This bracket joins a sloping brace to the front of an upright. Heights are from the floor. The upright is 75 mm square with 5 mm corner radii. The brace ends in a vertical face 75 mm wide and 71 mm high, centred at 341 mm, and will be fixed permanently to the bracket. The upright has one M12 bolt passage from front to back, at 410 mm, with a spacer inside it. Other brackets wrap the upright from 429 mm up. The parked load presses brace and upright together with up to 6.6 kN. A user standing on the low edge of the footplate can pull them apart with 3.4 kN. The buyer bolts this joint after painting. 1,500 a year.

The bolt sits 33 mm above the brace's upper edge, so the 3.4 kN pull bends the bracket between them. A flat plate 86 mm wide and 5 mm thick would see over 300 MPa there and yield. Folding its sides back 25 mm along the upright makes a channel, and the stress falls to about 50 MPa in mild steel. The same sides locate the brace while the buyer fits the bolt.

The channel is 76 mm inside, 1 mm over the tube, for paint and scatter in the bend. It is laser-cut and folded, with a 5 mm inside radius. At 136 mm long it covers the brace's end face, with 14 mm to spare below, and stops 1 mm short of the brackets above. The single hole is 13.5 mm.

The part in CadQuery (millimetres):

```python
"""Front clasp. x runs up the upright, with x = 0 at 360 mm from the floor; z points forward from the upright's front face."""

import cadquery as cq

WIDE = 75
PLATE = 5
M12_HOLE = 13.5
SADDLE_GAP = WIDE + 1
CLASP_L, CLASP_LEG, CLASP_BOLT = 136, 25, 50  # length, reach of the sides, and the bolt's height above the middle


def channel(length, leg):
    """A saddle along x that lies on z = 0 and reaches down both sides of a 75 mm tube."""
    base = cq.Workplane("XY", origin=(0, 0, -leg))
    outside = (
        base.box(length, SADDLE_GAP + 2 * PLATE, leg + PLATE, centered=(True, True, False))
        .edges("|X and >Z")
        .fillet(2 * PLATE)
    )
    inside = (
        base.box(length, SADDLE_GAP, leg, centered=(True, True, False))
        .edges("|X and >Z")
        .fillet(PLATE)
    )
    return outside.cut(inside)


clasp = (
    channel(CLASP_L, CLASP_LEG)
    .faces(">Z")
    .workplane(origin=(CLASP_BOLT, 0, 0))
    .hole(M12_HOLE)
)

result = clasp
```
